The open end of a wrist reducer has to be closed against dust and kept full of grease. From the reducer's flange face, 288 mm across, a rim of 229.9 mm diameter stands 10 mm proud, and a bearing bridge inside it reaches 14 mm. An O-ring lies in that flange. Sixteen M8 screws on a 260 mm circle go through this part and the 23 mm flange into the wrist housing, so they clamp the reducer too; it passes up to 4,500 N m. The wrist works among cartons and must not snag them. Grease has to be filled from outside. 400 are made a year.

Because the screws clamp the reducer through this part, thin sheet would dish under their heads. I use ductile iron, 15 mm thick under each head, cast as a shallow dome 290 mm across and 30 mm high.

The heads sink into 17 mm pockets and the edge is rounded, so nothing catches a carton. Inside, the cast hollow is 16 mm deep and clears the bearing bridge by 2 mm. An 11 mm deep bore of 230 mm centres the cover on the reducer's rim.

The joint face is milled flat for the O-ring. The dome leaves enough iron in the middle for an M10 grease port, 11 mm long, on a small spot face. Casting the hollow and dome leaves little to cut: the joint face and bore from one side, and the pockets and port from the other.

The model, in build123d:

```python
"""Bend cover."""

import math
from collections import namedtuple
from functools import cache
from build123d import *

X, Y, Z = (1, 0, 0), (0, 1, 0), (0, 0, 1)
NZ = (0, 0, -1)
Seat = namedtuple("Seat", "name at way d depth island lead", defaults=(0, False))  # round face, recess or bore; island: a spigot left standing; lead: its chamfer, in LEADs
Flat = namedtuple("Flat", "name at way across along depth")  # oblong face
Lobed = namedtuple("Lobed", "name at way lobes depth")  # a polygon shaft end
Holes = namedtuple("Holes", "name at way d depth tapped through sunk fine", defaults=(False, False, 0, 0))  # sunk: depth of the counterbore; fine: pitch of a fine thread
DRAFT, STOCK = 1, 3  # sand castings: degrees, and machining stock
LEAD = 1
SLIDE = 0.012
MILL_R = 8  # corner of a milled pocket
PITCH = {4: 0.7, 5: 0.8, 6: 1, 8: 1.25, 10: 1.5, 12: 1.75, 16: 2, 20: 2.5}
TAP_DRILL = {4: 3.3, 5: 4.2, 6: 5, 8: 6.8, 10: 8.5, 12: 10.2, 16: 14, 20: 17.5}
CLEAR = {4: 4.5, 5: 5.5, 6: 6.6, 8: 9, 10: 11, 12: 13.5, 16: 17.5, 20: 22}
COUNTERBORE = {5.5: 10, 6.6: 11, 9: 15, 11: 17.5, 13.5: 20, 17.5: 26, 22: 33}
J5_BODY_R = 115
J5_CASE_BOLTS = 130
RING_R = 145
J5_COVER_T = 30


def facing(at, way):
    """The plane through a point whose normal is one of the axes."""
    return Plane(origin=at, x_dir=Y if way[0] else X, z_dir=way)


def polar(r, angle):
    return r * math.cos(math.radians(angle)), r * math.sin(math.radians(angle))


def ring(at, way, r, count, start=0, skip=()):
    """The points of a bolt circle."""
    return [tuple(facing(at, way).from_local_coords(polar(r, start + 360 * k / count))) for k in range(count) if k not in skip]


def belt(*lobes, inset=0):
    """The outline that runs anticlockwise round circles (u, v, radius); a negative radius is a hollow corner."""
    lobes = [(Vector(u, v), r - inset) for u, v, r in lobes]
    runs, edges = [], []
    for (a, ra), (b, rb) in zip(lobes, lobes[1:] + lobes[:1]):
        along, lean = (b - a).normalized(), (ra - rb) / (b - a).length
        out = along * lean + Vector(along.Y, -along.X) * math.sqrt(1 - lean * lean)
        runs.append((a + out * ra, b + out * rb))
    for (p, q), (following, _) in zip(runs, runs[1:] + runs[:1]):
        edges.append(Edge.make_line(p, q))
        if (following - q).length > 1e-6:
            edges.append(Edge.make_tangent_arc(q, q - p, following))
    return Face(Wire(edges))


def rounded(*corners):
    """A polygon (u, v, corner radius), anticlockwise."""
    lobes = []
    for k, (u, v, r) in enumerate(corners):
        here = Vector(u, v)
        back, ahead = ((Vector(*corners[(k + s) % len(corners)][:2]) - here).normalized() for s in (-1, 1))
        centre = here + (back + ahead) * (r / abs(ahead.cross(back).Z))
        lobes.append((centre.X, centre.Y, math.copysign(r, ahead.cross(back).Z)))
    return belt(*lobes)


def oblong(u0, u1, v0, v1, r):
    return rounded((u0, v0, r), (u1, v0, r), (u1, v1, r), (u0, v1, r))


def disc(u, v, r):
    return Face(Wire.make_circle(r, Plane((u, v, 0))))


def polygon(lobes, grow=0):
    """Three lobes of constant width, one of them on +x. Each centre carries a crest, and the flank opposite."""
    centre, crest = 2 * lobes.rise / (2 - math.sqrt(3)), lobes.d / 2 + lobes.rise
    arcs = [(Vector(*polar(centre * (-1) ** k, 60 * k)), grow + (lobes.d - crest + centre if k % 2 else crest - centre), 60 * k) for k in range(6)]
    return Face(Wire([Edge.make_three_point_arc(*[at + Vector(*polar(r, towards + a)) for a in (-30, 0, 30)]) for at, r, towards in arcs]))


def laid(face, axis, level):
    """An outline across an axis: (u, v) is (y, z) across X, (x, z) across Y and (x, y) across Z."""
    return Pos(Vector(axis) * level) * ({X: Plane.YZ, Y: Plane.XZ, Z: Plane.XY}[axis] * face)


def slab(face, axis, start, end, edge=0, draft=DRAFT):
    """An outline drawn out from start to end, with draft and a rounded far edge."""
    way = Vector(axis) * math.copysign(1, end - start)
    face = laid(face, axis, start)
    with BuildPart() as body:
        extrude(face if face.normal_at().dot(way) > 0 else -face, abs(end - start), dir=way, taper=draft)
        if edge:
            fillet(body.faces().sort_by(Axis((0, 0, 0), way))[-1].edges(), edge)
    return body.part


def prism(face, axis, start, end):
    return slab(face, axis, start, end, draft=0)


def parted(face, axis, low, parting, high, edge=0):
    """An outline drawn out both ways from the parting."""
    return slab(face, axis, parting, low, edge) + slab(face, axis, parting, high, edge)


def spun(corners, axis=Z, at=(0, 0, 0)):
    """A body of revolution from its half section (radius, height, corner radius)."""
    with BuildPart() as body:
        revolve(Plane.XZ * rounded(*[(*c, 0)[:3] for c in corners]), Axis.Z)
    return Location(facing(at, axis)) * Rot(0, 0, 37) * body.part


def rod(d, axis, start, end, u=0, v=0):
    return prism(disc(u, v, d / 2), axis, start, end)


def pitch_of(holes):
    return holes.fine or PITCH[holes.d]


def tap_drill(holes):
    return holes.d - holes.fine if holes.fine else TAP_DRILL[holes.d]


def is_reamed(f):
    return isinstance(f, Holes) and "H7" in f.name


def under_ream(d):
    """The drill that goes before a reamer."""
    return round(d) - (0.3 if d < 13 else 0.5)


def drill_size(holes):
    return tap_drill(holes) if holes.tapped else under_ream(holes.d) if is_reamed(holes) else holes.d


def drill_depth(holes):
    """A blind hole is drilled two pitches past its thread, or a little past the reamer."""
    return holes.depth if holes.through else holes.depth + (2 * pitch_of(holes) if holes.tapped else 2 * is_reamed(holes))


def cutter(f):
    """What a feature takes away, about its own origin."""
    if isinstance(f, Flat):
        return prism(oblong(-f.across / 2, f.across / 2, -f.along / 2, f.along / 2, MILL_R), Z, 0, f.depth)
    if isinstance(f, Lobed):
        return rod(2 * f.lobes.d, Z, 0, f.depth) - prism(polygon(f.lobes, -SLIDE / 2), Z, 0, f.depth)
    r = f.d / 2
    if isinstance(f, Holes):
        core, deep, point = drill_size(f) / 2, drill_depth(f), 0.364 if is_reamed(f) else 0.6
        tip = [(0, -deep)] if f.through else [(0, -deep - point * core), *([(core, -deep), (core, -f.depth)] if core < r else [])]
        mouth = [(r, -f.sunk), (COUNTERBORE[f.d] / 2, -f.sunk), (COUNTERBORE[f.d] / 2, 0)] if f.sunk else [(r, 0)]
        return spun([*tip, (r, -f.depth), *mouth, (0, 0)])
    hub, lead = f.island / 2, isinstance(f, Seat) and f.lead * LEAD
    outer = [(r, f.depth - lead), (r + lead, f.depth)] if lead and not hub else [(r, f.depth)]
    inner = [(hub - lead, f.depth), (hub, f.depth - lead)] if lead and hub else [(hub, f.depth)]
    return spun([(hub, 0), (r, 0), *outer, *inner])


def machine(features):
    """Cuts the features into the part that is being built."""
    for f in features:
        tool = cutter(f)
        add([Location(facing(p, f.way)) * tool for p in f.at], mode=Mode.SUBTRACT)


def cut(*bodies):
    for body in bodies:
        add(body, mode=Mode.SUBTRACT)


@cache
def bend_cover_skin():
    with BuildPart() as cover:
        add(spun([(0, -STOCK), (RING_R, -STOCK), (RING_R - 1, J5_COVER_T - 4, 12), (60, J5_COVER_T, 300), (0, J5_COVER_T)]))
    return cover.part


def bend_cover_rooms():
    return [parted(disc(0, 0, J5_BODY_R - STOCK), Z, -25, -STOCK, 16, 5)]


BEND_COVER_CUTS = [
    Flat("joint face", [(0, 0, 0)], NZ, 2 * RING_R + 8, 2 * RING_R + 8, 8),
    Seat("pilot", [(0, 0, 11)], NZ, 2 * J5_BODY_R, 11, lead=True),
    Seat("screw pockets", ring((0, 0, 15), Z, J5_CASE_BOLTS, 16), Z, 17, 16),
    Seat("grease spot face", [(0, 0, J5_COVER_T - STOCK)], Z, 30, 6),
    Holes("screws", ring((0, 0, 0), NZ, J5_CASE_BOLTS, 16), NZ, CLEAR[8], 15, through=True),
    Holes("grease ports", [(0, 0, J5_COVER_T - STOCK)], Z, 10, 11, True, True),
]

with BuildPart() as cover:
    add(bend_cover_skin())
    cut(*bend_cover_rooms())
    machine(BEND_COVER_CUTS)

result = cover.part
```
